Every blade of a small drone swings on one of these, eight to a drone and 1.6 million a year. The datum is the flat top of the aluminium motor bell, which has an M2 hole 2.4 mm deep: its first 0.4 mm is plain, and the other 2.0 mm is threaded. The motor's windings lie 3.3 mm below that face. The blade's hub is 2.6 mm high and 6.4 mm across, with a 3.2 mm hole, and must stay free to turn when the screw is tight. Spinning at 9,500 rpm, the blade pulls sideways with about 17 N. When the drone is folded, the underside of its body lies 4.6 mm above the bell. Thread locker keeps it from working loose in flight, and customers undo it with a small screwdriver.

At 1.6 million a year, turning from bar wastes time and steel. I have it headed from wire of C10C, with a rolled M2 thread, and blackened.

The shoulder does the work. It is 3 mm across and 2.8 mm long and seats on the bell, so tightening never clamps the 2.6 mm hub: 0.2 mm of play is left. The thread is 2.4 mm long: its run-out lies in the hole's plain mouth, so that the shoulder can seat, the 2.0 mm below that grips, and it ends 0.9 mm above the windings.

The blade's 17 N acts about 1.4 mm up, or 24 N·mm. Even if the thread's 1.5 mm core took all of it, that is only about 70 MPa. The head, 4.6 mm across and 1.2 mm high, covers the hole's edge and stands 4.0 mm above the bell, which leaves 0.6 mm under the body. Its slot is 0.5 mm wide and 0.5 mm deep.

The model, in CadQuery:

```python
"""Shoulder screw."""

import cadquery as cq

PLAY = 0.1  # above and below the blade's hub
BLADE_HUB_H = 2.6
SCREW_HEAD, SCREW_SLOT = (4.6, 1.2), (0.5, 0.5)
SCREW_SHOULDER_D, SCREW_THREAD = 3, (2, 2.4)  # M2
SCREW_SHOULDER_H = BLADE_HUB_H + 2 * PLAY


def shoulder_screw_profile(thread_d=SCREW_THREAD[0]):
    """(r, z) from the tip to the crown; the shoulder seats on z = 0."""
    thread, shoulder, head, top = thread_d / 2, SCREW_SHOULDER_D / 2, SCREW_HEAD[0] / 2, SCREW_SHOULDER_H + SCREW_HEAD[1]
    return [(0, -SCREW_THREAD[1]), (thread - 0.2, -SCREW_THREAD[1]), (thread, 0.2 - SCREW_THREAD[1]), (thread, 0), (shoulder, 0), (shoulder, SCREW_SHOULDER_H), (head, SCREW_SHOULDER_H), (head, top - 0.3), (head - 0.3, top), (0, top)]


slot = (
    cq.Workplane("XY")
    .workplane(offset=SCREW_SHOULDER_H + SCREW_HEAD[1])
    .box(2 * SCREW_HEAD[0], SCREW_SLOT[0], 2 * SCREW_SLOT[1])
)

screw = (
    cq.Workplane("XZ")
    .polyline(shoulder_screw_profile())
    .close()
    .revolve(360, (0, 0, 0), (0, 1, 0))
    .cut(slot)
)

result = screw
```
